- Carries one rotor motor and its speed controller on a drone's arm, and gets rid of the controller's heat.
- Datum: the rotor axis, with x outward along the arm.
- Motor: 54 mm across, four M3 threads on a 30 mm circle at 45° to x. Its three 2.4 mm leads enter from behind, 6.5 mm inboard of the axis and within 4 mm of the centre line.
- Controller: 26 × 28 mm heat-sink case on the other face, with two M2.5 threads at x = -43, y = ±9.
- Supports: M3 bolts at x = ±25, y = ±19.5.
- Room: a recess in the pod's mouth, 2 mm deep, a teardrop of 36.3 mm radius about the rotor axis and 23.3 mm radius about x = -42. Its floor is a ledge 2.3 mm wide. The plate must also hold down the pod's covers all round.
- Load: up to 49 N of thrust. The outer face is in the slipstream.
- 480 a year.

The plate is a bracket and a heat sink, which points to aluminium. It is flat, so 6061 sheet cut by laser does it without a tool.

The outline is a teardrop: 36 mm radius round the motor, 23 mm round x = -42. The round end leaves 2.6 mm of metal outside the support bolts. The tail covers the whole controller, so its case lies flat on metal with air on the other side. All round, the edge has 0.3 mm of play in the pod's recess and laps 2 mm over its ledge, so it can press on the covers.

An 18 mm hole in the middle passes the three motor leads. The other holes are plain clearance: eight of 3.4 mm and two of 2.9 mm.

From motor screw to support bolt is about 17 mm. A quarter of 49 N on that lever bends a 15 mm wide strip, 2.5 mm thick, at about 13 MPa. The thickness therefore serves heat and stiffness, not strength.

The part in FreeCAD (millimetres):

```python
"""Motor plate."""

import math
import FreeCAD as App
import Part
from FreeCAD import Vector

BOTH = (1, -1)
CLEAR = {2.2: 2.6, 2.5: 2.9, 2.9: 3.4, 3: 3.4, 4: 4.5, 5: 5.5}
BOLT_V = 19.5
POD_CLAMP_U = 25
MOTOR_PLATE_R, MOTOR_PLATE_TAIL, MOTOR_PLATE_TAIL_R, MOTOR_PLATE_BORE = 36, -42, 23, 18
MOTOR_PLATE_T = 2.5  # aluminium: it carries the heat of motor and speed controller into the slipstream
ESC_X = -43
ESC_HOLE_Y = 9
MOTOR_PCD = 30


def polar(r, angle):
    return Vector(r * math.cos(math.radians(angle)), r * math.sin(math.radians(angle)), 0)


def cross(pcd):
    """Four holes on a circle, at 45 degrees."""
    return [polar(pcd / 2, angle) for angle in range(45, 360, 90)]


def corners(x, y):
    return [Vector(a * x, b * y, 0) for a in BOTH for b in BOTH]


def teardrop():
    tail = Vector(MOTOR_PLATE_TAIL, 0, 0)
    angle = math.degrees(math.acos((MOTOR_PLATE_R - MOTOR_PLATE_TAIL_R) / MOTOR_PLATE_TAIL))
    nose_top, nose_bottom = polar(MOTOR_PLATE_R, angle), polar(MOTOR_PLATE_R, -angle)
    tail_top, tail_bottom = tail + polar(MOTOR_PLATE_TAIL_R, angle), tail + polar(MOTOR_PLATE_TAIL_R, -angle)
    return Part.Face(Part.Wire([
        Part.Arc(nose_bottom, Vector(MOTOR_PLATE_R, 0, 0), nose_top).toShape(),
        Part.LineSegment(nose_top, tail_top).toShape(),
        Part.Arc(tail_top, tail - Vector(MOTOR_PLATE_TAIL_R, 0, 0), tail_bottom).toShape(),
        Part.LineSegment(tail_bottom, nose_bottom).toShape(),
    ]))


def make_motor_plate():
    plate = teardrop().extrude(Vector(0, 0, MOTOR_PLATE_T))
    holes = [Part.makeCylinder(MOTOR_PLATE_BORE / 2, MOTOR_PLATE_T + 2, Vector(0, 0, -1))]
    for p in cross(MOTOR_PCD) + corners(POD_CLAMP_U, BOLT_V):
        holes.append(Part.makeCylinder(CLEAR[3] / 2, MOTOR_PLATE_T + 2, p - Vector(0, 0, 1)))
    for y in (ESC_HOLE_Y, -ESC_HOLE_Y):
        holes.append(Part.makeCylinder(CLEAR[2.5] / 2, MOTOR_PLATE_T + 2, Vector(ESC_X, y, -1)))
    return plate.cut(holes)


result = make_motor_plate()
Part.show(result)
```
